In a micro servo's gear train, this wheel takes the drive from a 9-tooth pinion and passes it to the steel pinion on which it is fixed. The driver has module 0.3 and a profile shift of +0.5, and its axis is 6.75 mm away; the step must be 4 to 1. Other wheels overlap this one, with faces at 0 and 1.5 mm height. The steel pinion offers a seat of ten lands on a 3.03 mm circle, from 0.3 mm up to a shoulder at 1.1. All turns inside a round room of 5.7 mm radius. Stall puts 0.048 N m on the wheel, and it runs in grease at up to 610 rpm.

Four to 1 from nine teeth means 36, and 0.3 x 45 / 2 gives the 6.75 mm centres. An unshifted wheel would be 11.4 mm across, exactly the room's diameter. A shift of −0.5 balances the pinion's +0.5, keeps the centres, and lets the tips come down to 11.05 mm.

The tooth force at stall is 0.048 N m / 5.4 mm = 9 N. On a 0.8 mm face, with a form factor near 0.3, that is about 125 MPa at the root. Brass holds this, so steel would only add cutting time. The wheel is turned from bar and hobbed.

It is 0.8 mm thick and fills the seat up to the shoulder, with 0.3 and 0.4 mm to the overlapping wheels. The 3.00 mm bore is a 0.03 mm press on the lands, and a small lead-in at its upper end eases the start.

CAD program (FreeCAD, mm):

```python
"""Centre wheel. z = 0 is its underside, which lies at 0.3 mm in the brief's heights."""

import FreeCAD as App
import Part
from FreeCAD import Vector
from math import acos, cos, pi, radians, sin, tan

SMALL_LEAD_IN = 0.15
MODULE = 0.3
CENTRE_WHEEL = (36, -0.5, 11.05, 0.02)
PRESSURE_ANGLE = 20
CENTRE_WHEEL_T = 0.8
WHEEL_BORE = 3.0


def polar(radius, angle):
    return Vector(radius * cos(angle), radius * sin(angle), 0)


def teeth(gear):
    """Involute outline with rounded roots and a tooth on +x."""
    count, shift, outside, backlash = gear
    pitch_r, alpha = MODULE * count / 2, radians(PRESSURE_ANGLE)
    base_r, tip_r, root_r = pitch_r * cos(alpha), outside / 2, pitch_r + MODULE * (shift - 1.25)
    thickness = MODULE * (pi / 2 + 2 * shift * tan(alpha)) - backlash

    def half(radius):
        roll = acos(min(base_r / radius, 1))
        return thickness / (2 * pitch_r) + tan(alpha) - alpha - tan(roll) + roll

    round_r = root_r + 0.25 * MODULE
    foot_r = base_r if base_r > round_r + 0.1 * MODULE else round_r
    flank = (foot_r, (foot_r + tip_r) / 2, tip_r)
    edges = []
    for k in range(count):
        at, step = 2 * pi * k / count, 2 * pi / count
        rise = [polar(r, at - half(r)) for r in flank]
        fall = [polar(r, at + half(r)) for r in reversed(flank)]
        gap = [polar(round_r, at + half(round_r)), polar(root_r, at + step / 2), polar(round_r, at + step - half(round_r))]
        for points in (rise, (rise[-1], polar(tip_r, at), fall[0]), fall):
            edges.append(Part.Arc(*points).toShape())
        if foot_r > round_r:
            edges.append(Part.LineSegment(fall[-1], gap[0]).toShape())
        edges.append(Part.Arc(*gap).toShape())
        if foot_r > round_r:
            edges.append(Part.LineSegment(gap[-1], polar(foot_r, at + step - half(foot_r))).toShape())
    return Part.Face(Part.Wire(edges))


def bore(d, z0, z1, lead1):
    """The room of a hole from z0 to z1, with a lead-in at its upper end."""
    r = d / 2
    points = [
        Vector(0, 0, z0),
        Vector(r, 0, z0),
        Vector(r, 0, z1 - lead1),
        Vector(r + lead1, 0, z1),
        Vector(0, 0, z1),
    ]
    profile = Part.Face(Part.makePolygon(points + points[:1]))
    return profile.revolve(Vector(0, 0, 0), Vector(0, 0, 1), 360)


gear = CENTRE_WHEEL
thickness = CENTRE_WHEEL_T

part = teeth(gear).extrude(Vector(0, 0, thickness))
part = part.cut(bore(WHEEL_BORE, 0, thickness, SMALL_LEAD_IN))

result = part
Part.show(result)
```
